A robot's vacuum cup needs its flexible body: at -0.6 bar it holds 7 kg with a factor of two, follows 8° of tilt, draws the board up at least 12 mm and keeps it off the air inlet, all within 95 mm diameter. Heights run from the contact plane: the metal fitting on the axis has a barb from 26 to 31 mm, 20.5 mm across, then a 12 mm stem up to 40.25, a 45° cone out to 20.5 mm at 44.5, and a hexagon whose underside is at 49; the body must stay on it at a 218 N pull. Under the lip sits a soft ring, 61 mm inside and 72 outside, its back flat at 4 mm out to 68 mm diameter, then sloping at 45° to 2 mm; we need 10,000 bodies a year for a dry, oil-free hall at 0 to 40 °C.

Twice 7 kg is 137.4 N, which at 0.06 N/mm² needs a 54 mm throat. One fold above a conical lip gives the tilt and lift, with its crest at 82 mm.

I mould it in natural rubber, 45 Shore A, for its spring and tear strength. The fold is 1.4 mm thick, so that it bends easily and helps the body strip off a one-piece core, for which the throat stretches 47%, to 79.2 mm.

Six tapered studs end 15 mm up and stop the board, with gaps between them for air. The ceiling rises outside them, so the throat does not land first. The roof over the studs is thick and keeps the closed fold round.

The neck bore is 10.5 mm, so the 12 mm stem stretches it and seals. It is 9 mm tall, to resist rolling over the barb, and its lower face lies at 30.5 mm, which gives 0.5 mm of squeeze. The socket above is 20 mm and grips the fitting. The lip's seat copies the ring's back and corner, and the rim stays 0.3 mm above the contact plane.

CAD program (CadQuery, mm):

```python
"""Bellows."""

import math
import cadquery as cq

HEIGHT = 54  # contact face to mounting shoulder
HEX_H = 5
SPIGOT_L = 4.5  # as wide as the barb; it fills and steadies the neck's mouth, and leaves a collar too tall to roll over the barb
SPIGOT_TAPER = 45  # down to the stem; it takes the push onto the work
STEM_D = 12
BARB_D = 20.5
BARB_TIP_Z = 26
BARB_CONE_H = 3
BARB_LAND = 2
NECK_D = 25.5
NECK_DRAFT = 1
NECK_EDGE_R = 0.6
NECK_FILLET = 5
ROOF_ANGLE = 20
CREST_D = 82  # spreads to about 84.5 as the fold closes
CREST_Z = 20.4
CREST_R = 3.3
WALL = 1.4  # of fold, crest and outer roof; thin, so that the body strips off its core
WAIST_D = 61.5  # the bottom of the groove between fold and lip
GROOVE_R = 1
SHOULDER_D = 66.5  # the bead at the lip's root: it keeps the throat round and the foam on the work
SHOULDER_ANGLE = 10
SHOULDER_FLANK = 72
SHOULDER_R = 2.5
SHOULDER_FILLET = 3
LIP_D = 77
LIP_Z = 0.3  # the rim lies all but flush with the foam
LIP_EDGE = 0.8
LIP_EDGE_R = 0.3
LIP_BACK_ANGLE = 46
THROAT_D = 54
THROAT_R = 1.5
THROAT_Z = 8
CEILING_Z = 22  # one unbroken face from the recess to the crest, level at the studs' circle
PAD_D = 46  # the level part, which passes inside the throat: the thick roof over it keeps the fold round under load
PAD_ANGLE = 35  # the ceiling rises to the outer roof, and leaves the throat room until the work lies on the studs
PAD_BLEND_R = 10
CEILING_BLEND_R = 2
RECESS_D = 26
RECESS_DEPTH = 2.5
RECESS_DRAFT = 12
SEAT_D = 21.8
STEP_R = 0.8
BORE_D = 10.5  # as moulded; the stem stretches it, and so seals
SOCKET_D = 20  # as moulded; it grips the spigot, and its taper leads the barb in
NECK_SQUEEZE = 0.5  # takes up the end play between the spigot's taper and the barb
STUDS = 6
STUD_CIRCLE_D = 36
STUD_TIP_D = 6
STUD_ROOT_D = 11.5
STUD_H = 7
FOAM_T = 4  # the sheet
FOAM_INNER_D = 61  # the seal's inner edge
FOAM_OUTER_D = 72
HEEL = 2  # a chamfer that centres the ring in its seat


def sin(angle):
    return math.sin(math.radians(angle))


def cos(angle):
    return math.cos(math.radians(angle))


def tan(angle):
    return math.tan(math.radians(angle))


def polar(centre, radius, angle):
    """The point of the section (r, z) at that radius and angle from a centre."""
    return centre[0] + radius * cos(angle), centre[1] + radius * sin(angle)


def slope(low, high, radii):
    """The angle of the straight wall that crosses between two bends; radii is the sum of theirs."""
    rise = math.atan2(high[1] - low[1], abs(high[0] - low[0]))
    return math.degrees(rise - math.asin(radii / math.dist(low, high)))


NECK_TOP_Z = HEIGHT - HEX_H
BARB_BACK_Z = BARB_TIP_Z + BARB_CONE_H + BARB_LAND
SEAT_Z = BARB_BACK_Z - NECK_SQUEEZE
SPIGOT_Z = NECK_TOP_Z - SPIGOT_L
STEM_TOP_Z = SPIGOT_Z - (BARB_D - STEM_D) / 2 / tan(SPIGOT_TAPER)
FOAM_SEAT = [(FOAM_INNER_D / 2, FOAM_T), (FOAM_OUTER_D / 2 - HEEL, FOAM_T), (FOAM_OUTER_D / 2, FOAM_T - HEEL)]
CREST = (CREST_D / 2 - CREST_R, CREST_Z)
THROAT = (THROAT_D / 2 + THROAT_R, THROAT_Z)
THROAT_ANGLE = slope(FOAM_SEAT[0], THROAT, THROAT_R)
FOLD_ANGLE = slope(THROAT, CREST, CREST_R + THROAT_R - WALL)

groove_x = WAIST_D / 2 + GROOVE_R
groove_z = CREST_Z - (CREST[0] - groove_x) * tan(FOLD_ANGLE) - (CREST_R + GROOVE_R) / cos(FOLD_ANGLE)
groove = (groove_x, groove_z)
ledge = polar(groove, GROOVE_R, 270 - SHOULDER_ANGLE)
shoulder = (SHOULDER_D / 2, ledge[1] - (SHOULDER_D / 2 - ledge[0]) * tan(SHOULDER_ANGLE))
lip_edge = (LIP_D / 2, LIP_Z + LIP_EDGE)
shoulder_h = shoulder[1] - lip_edge[1] - (LIP_D - SHOULDER_D) / 2 * tan(LIP_BACK_ANGLE)
shoulder_foot = polar(shoulder, shoulder_h * cos(LIP_BACK_ANGLE) / sin(SHOULDER_FLANK - LIP_BACK_ANGLE), -SHOULDER_FLANK)
eaves = polar(CREST, CREST_R, 90 - ROOF_ANGLE)
neck_top = (NECK_D / 2, NECK_TOP_Z)
neck_root_z = eaves[1] + (eaves[0] - NECK_D / 2) * tan(ROOF_ANGLE)
neck_root = (NECK_D / 2 + (NECK_TOP_Z - neck_root_z) * tan(NECK_DRAFT), neck_root_z)
socket_z = STEM_TOP_Z + (SOCKET_D - STEM_D) / 2 / tan(SPIGOT_TAPER)
bore_z = socket_z - (SOCKET_D - BORE_D) / 2 / tan(SPIGOT_TAPER)
bore = [(SOCKET_D / 2, NECK_TOP_Z), (SOCKET_D / 2, socket_z), (BORE_D / 2, bore_z), (BORE_D / 2, SEAT_Z)]
ceiling_foot = polar(CREST, CREST_R - WALL, 90 - ROOF_ANGLE)
pad_edge = (PAD_D / 2, CEILING_Z)
pad_h = ceiling_foot[1] + (ceiling_foot[0] - PAD_D / 2) * tan(ROOF_ANGLE) - CEILING_Z
ceiling_knee = polar(pad_edge, pad_h * cos(ROOF_ANGLE) / sin(PAD_ANGLE + ROOF_ANGLE), PAD_ANGLE)
rim = (LIP_D / 2, LIP_Z)
step_z = CEILING_Z + RECESS_DEPTH
step_edge = (SEAT_D / 2, step_z)

# Fold: a wall of even thickness from the thick throat round the crest
groove_start = polar(groove, GROOVE_R, 90 + FOLD_ANGLE)
groove_mid = polar(groove, GROOVE_R, 180 + (FOLD_ANGLE - SHOULDER_ANGLE) / 2)
throat_start = polar(THROAT, THROAT_R, 90 + FOLD_ANGLE)
throat_mid = polar(THROAT, THROAT_R, 180 + (FOLD_ANGLE - THROAT_ANGLE) / 2)
throat_end = polar(THROAT, THROAT_R, 270 - THROAT_ANGLE)
crest_start = polar(CREST, CREST_R, FOLD_ANGLE - 90)
crest_mid = polar(CREST, CREST_R, (FOLD_ANGLE - ROOF_ANGLE) / 2)
crease_start = polar(CREST, CREST_R - WALL, FOLD_ANGLE - 90)
crease_mid = polar(CREST, CREST_R - WALL, (FOLD_ANGLE - ROOF_ANGLE) / 2)
# Lip: the foam's seat and a flat rim below, a cone up to the bead behind
lip = [*FOAM_SEAT, (FOAM_OUTER_D / 2, LIP_Z), rim, lip_edge, shoulder_foot, shoulder, ledge]
# Roof, neck, socket and bore, the two-step recess that takes the barb, and the ceiling
roof = [neck_root, neck_top, *bore, (SEAT_D / 2, SEAT_Z),
        step_edge, (RECESS_D / 2 - RECESS_DEPTH * tan(RECESS_DRAFT), step_z),
        (RECESS_D / 2, CEILING_Z), pad_edge, ceiling_knee, ceiling_foot]

outline = (
    cq.Workplane("XY")
    .moveTo(*groove_start)
    .lineTo(*crest_start)
    .threePointArc(crest_mid, eaves)
    .polyline(roof, includeCurrent=True)
    .threePointArc(crease_mid, crease_start)
    .lineTo(*throat_start)
    .threePointArc(throat_mid, throat_end)
    .polyline(lip, includeCurrent=True)
    .threePointArc(groove_mid, groove_start)
    .close()
)
section = cq.Sketch().face(outline.val())
for corner, radius in [(neck_root, NECK_FILLET), (neck_top, NECK_EDGE_R), (step_edge, STEP_R),
                       (shoulder, SHOULDER_R), (shoulder_foot, SHOULDER_FILLET),
                       (rim, LIP_EDGE_R), (pad_edge, PAD_BLEND_R), (ceiling_knee, CEILING_BLEND_R)]:
    section = section.reset().vertices(cq.selectors.NearestToPointSelector((*corner, 0))).fillet(radius)
section.reset()
bellows = cq.Workplane("XZ").placeSketch(section).revolve(360, (0, 0, 0), (0, 1, 0))

# Studs: they carry the work and keep it off the bore; their roots run up the recess wall and into the rising ceiling
stud = (
    cq.Workplane("XZ")
    .polyline([(0, CEILING_Z - STUD_H), (STUD_TIP_D / 2, CEILING_Z - STUD_H), (STUD_ROOT_D / 2, CEILING_Z),
               (STUD_ROOT_D / 2, step_z), (0, step_z)])
    .close()
    .revolve(360, (0, 0, 0), (0, 1, 0))
)
studs = cq.Workplane("XY").polarArray(STUD_CIRCLE_D / 2, 0, 360, STUDS).eachpoint(stud.val())

result = bellows.union(studs)
```
